Cover for a battery well in a robot's deck, one on each side of the centre line, 80 a year. I'd like one piece for both.

Datum: the axis of the monitor's vertical pipe, x rearward, y outward. The flush opening in the 3 mm deck runs from x -388 to 188 and out to y 421, with 9 mm outer corners. The two covers meet at y 0. Over the deck sits a 200 mm flange on the pipe, its underside 8 mm above deck level, and the cover must lift straight up past it.

Below are 2 mm spacers on a frame with M6 threads at (-376, 150), (-376, 330), (176, 150), (176, 330), (-300, 409), (-100, 409), (100, 409), (-320, 15), (-140, 15), (150, 15) and (0, 114), over a foam seal. Two steel posts, 36 mm across, will be welded on top at (-340, 70) and (140, 70). They help to carry a platform that people step on.

To lie flush in a 3 mm deck on the same spacers, the cover has to be 3 mm thick. I make it flat, from S235: the posts are steel and can be welded on, and with no folds or countersinks the plate can be turned over for the other side.

It measures 574 x 419.5 mm. That leaves 1 mm to the deck all round and 0.5 mm to the centre line, so two covers have 1 mm between them. Corners of 8 mm follow the opening's 9.

A bite of 204 mm diameter round the pipe lets the cover rise past the 200 mm flange with 2 mm to spare. Without it the cover could not lift straight off to change a battery, even with the monitor removed, because the flange is welded to the pipe.

The eleven holes are 6.6 mm for M6. No two neighbours along the seal are more than 200 mm apart, which keeps the plate down on the foam. It is laser cut, with its long edges dressed by hand before paint.

The part in build123d (millimetres):

```python
"""Battery hatch. The pipe's axis, the brief's datum, is at x = PAN_X, so x here is the brief's x less 100; z = 0 is the middle of the plate's thickness."""

import math
from build123d import *

DECK_T = 3
HATCH_X = (-487, 87)
HATCH_HALF = 420
HATCH_SCREWS = [(x, y) for x in (-476, 76) for y in (150, 330)] + [(x, HATCH_HALF - 11) for x in (-400, -200, 0)] + [(x, 15) for x in (-420, -240, 50)] + [(-100, 114)]
FLANGE_D = 200
PAN_X = -100
UP, DOWN = (Align.CENTER, Align.CENTER, Align.MIN), (Align.CENTER, Align.CENTER, Align.MAX)
CUT = Mode.SUBTRACT


def top(z):
    return Plane.XY.offset(z)


def outline(points):
    """A face through corners (x, y) or (x, y, radius)."""
    corners, edges = [], []
    for before, here, after in zip(points[-1:] + points, points, points[1:] + points[:1]):
        p, r = Vector(*here[:2]), here[2] if len(here) > 2 else 0
        a, b = (Vector(*before[:2]) - p).normalized(), (Vector(*after[:2]) - p).normalized()
        half = math.radians(a.get_angle(b)) / 2
        corners.append((p + a * (r / math.tan(half)), p + (a + b).normalized() * (r / math.sin(half) - r), p + b * (r / math.tan(half))) if r else (p,))
    for here, after in zip(corners, corners[1:] + corners[:1]):
        if len(here) > 1:
            edges.append(Edge.make_three_point_arc(*here))
        if (after[0] - here[-1]).length > 1e-6:
            edges.append(Edge.make_line(here[-1], after[0]))
    return Face(Wire(edges))


def plate(plane, shape, thickness, mode=Mode.ADD):
    """Extrudes corners or a face from the plane, along its normal."""
    extrude(plane * (outline(shape) if isinstance(shape, list) else shape), abs(thickness), dir=plane.z_dir * math.copysign(1, thickness), mode=mode)


def rounds(plane, points, d, length, mode=Mode.ADD):
    """Cylinders from the plane along its normal, or against it if the length is negative."""
    with Locations(*[plane.location * Pos(*p) for p in points]):
        Cylinder(d / 2, abs(length), align=UP if length > 0 else DOWN, mode=mode)


def holes(plane, points, d, depth):
    rounds(plane, points, d, depth, CUT)


with BuildPart() as part:
    face = top(-DECK_T / 2)
    plate(face, [(HATCH_X[0], 0.5), (HATCH_X[1], 0.5), (HATCH_X[1], HATCH_HALF, 8), (HATCH_X[0], HATCH_HALF, 8)], DECK_T)
    holes(face, [(PAN_X, 0)], FLANGE_D + 4, DECK_T)
    holes(face, HATCH_SCREWS, 6.6, DECK_T)

result = part.part
```
